For a waterproof micro servo, 50,000 horns a year must turn one pushrod, hooked in with 0.9 mm wire at a choice of radii from 6 mm or less to at least 10 mm. The horn fits a 25-tooth spline that stands 3.5 mm above a Ø8.8 collar and tapers by 0.5° a side to Ø4.83 at its tip, and an M2 screw with a Ø4 head holds it from above. It must take 0.54 N·m at stall, outdoors and wet, without play on the spline.

Acetal is tough, takes up little water and lets the wire turn without grease. Injection moulding gives the fine socket teeth directly.

The socket repeats the spline's taper and is 0.03 mm tight, so the screw draws it on without play. It is 2.7 mm deep, which keeps the hub 0.8 mm above the collar. A Ø4.4 recess takes the screw's head.

Four holes at 5.4, 7.6, 9.8 and 12 mm give the choice of radius. The arm is 2 mm thick and tapers with the bending moment, from the Ø6.9 hub to a 4 mm round tip. With the load in the outer hole, the section beside the hub sees 385 N·mm/12.4 mm³ = 31 MPa, about half of yield. The innermost hole is the weak spot: the wire presses there with 100 N on 0.9 × 2 mm, or 56 MPa.

CAD program (build123d, mm):

```python
"""Single horn, drawn upside down: the arm's outer face, on the screw's side, lies on z = 0, and the socket opens towards +z.
SPLINE_TOP and JOURNAL_TOP are heights above the servo's base, where the collar's top is at 26.5."""

import math
from build123d import *

DRAFT = 0.5
LEAD_IN = 0.2  # chamfer at the mouth of seats
BREAK = 0.1
SPLINE_TEETH = 25
SPLINE_D = 4.9
SPLINE_ROOT = 4.35
SPLINE_LAND = 0.18
SPLINE_TOP = 30
JOURNAL_TOP = 26.3
HORN_HUB_D, HORN_H, ARM_T, ARM_TIP_D = 6.9, 4.2, 2, 4
SOCKET_DEPTH, SOCKET_GRIP, HORN_HOLE, HORN_RECESS_D, HORN_RECESS_H = 2.7, 0.03, 2.3, 4.4, 0.6
LINK_HOLE, LINK_PITCH = 1, 2.2
SINGLE_REACH = 12
WINDOW_FROM, WINDOW_TO, WINDOW_W, WINDOW_END_W = 3.9, 10.8, 2.2, 1.6
UP = (Align.CENTER, Align.CENTER, Align.MIN)


def level(z):
    return Plane.XY.offset(z)


def polar(r, degrees):
    return r * math.cos(math.radians(degrees)), r * math.sin(math.radians(degrees))


def lean(height):
    """How far a drafted wall moves in over a height."""
    return height * math.tan(math.radians(DRAFT))


def spline(z, grip=0.0):
    """The serration of the output at height z; it tapers by its draft, and a horn's socket is smaller by its grip."""
    less = 0.01 + 2 * lean(z - JOURNAL_TOP) + grip
    pitch, tip, root = 360 / SPLINE_TEETH, (SPLINE_D - less) / 2, (SPLINE_ROOT - less) / 2
    land, floor = math.degrees(SPLINE_LAND / SPLINE_D), math.degrees(SPLINE_LAND / 2 / SPLINE_ROOT)
    tooth = ((root, floor - pitch / 2), (tip, -land), (tip, land), (root, pitch / 2 - floor))
    with BuildSketch() as outline:
        Polygon(*[polar(r, k * pitch + a) for k in range(SPLINE_TEETH) for r, a in tooth], align=None)
    return outline.sketch


def turned(*points):
    """A half section (radius, z) to revolve about z."""
    with BuildSketch(Plane.XZ) as section:
        Polygon(*points, align=None)
    return section.sketch


def seat(x, d, mouth, floor, lead=LEAD_IN):
    """A round seat on the centre line, from its chamfered mouth to its floor."""
    step = math.copysign(lead, floor - mouth)
    with BuildPart() as hole:
        revolve(turned((0, mouth), (d / 2 + lead / 2, mouth), (d / 2, mouth + step), (d / 2, floor), (0, floor)), Axis.Z)
    return Pos(x, 0) * hole.part


def arms(reach, count, root_d=HORN_HUB_D):
    """Tapered arms with round tips, evenly spaced round the hub."""
    slope = math.degrees(math.acos((root_d - ARM_TIP_D) / 2 / reach))
    (rx, ry), (tx, ty) = polar(root_d / 2, slope), polar(ARM_TIP_D / 2, slope)
    with BuildSketch() as outline:
        Circle(HORN_HUB_D / 2)
        with PolarLocations(0, count):
            Polygon((rx, ry), (rx, -ry), (reach + tx, -ty), (reach + tx, ty), align=None)
        with PolarLocations(reach, count):
            Circle(ARM_TIP_D / 2)
    return outline.sketch


def links(reach, holes):
    return [reach - k * LINK_PITCH for k in range(holes)]


outline = arms(SINGLE_REACH, 1)
count = 1
radii = links(SINGLE_REACH, 4)
windows = False

with BuildPart() as piece:
    extrude(outline, ARM_T)
    with Locations((0, 0, ARM_T)):
        Cone((HORN_HUB_D - BREAK) / 2, HORN_HUB_D / 2 - BREAK, HORN_H - ARM_T, align=UP)
    loft([level(HORN_H - SOCKET_DEPTH + down) * spline(SPLINE_TOP - down, SOCKET_GRIP) for down in (0, SOCKET_DEPTH)], ruled=True, mode=Mode.SUBTRACT)
    add(seat(0, SPLINE_D + BREAK, HORN_H, HORN_H - 1.5 * LEAD_IN), mode=Mode.SUBTRACT)
    Cylinder(HORN_RECESS_D / 2, HORN_RECESS_H, align=UP, mode=Mode.SUBTRACT)
    Hole(HORN_HOLE / 2)
    for r in radii:
        with PolarLocations(r, count):
            Hole(LINK_HOLE / 2)
    if windows:
        with BuildSketch() as slots:
            with PolarLocations(0, count):
                Polygon((WINDOW_FROM, WINDOW_W / 2), (WINDOW_FROM, -WINDOW_W / 2), (WINDOW_TO, -WINDOW_END_W / 2), (WINDOW_TO, WINDOW_END_W / 2), align=None)
            fillet(slots.vertices(), 0.3)
        extrude(amount=ARM_T, mode=Mode.SUBTRACT)

result = piece.part
```
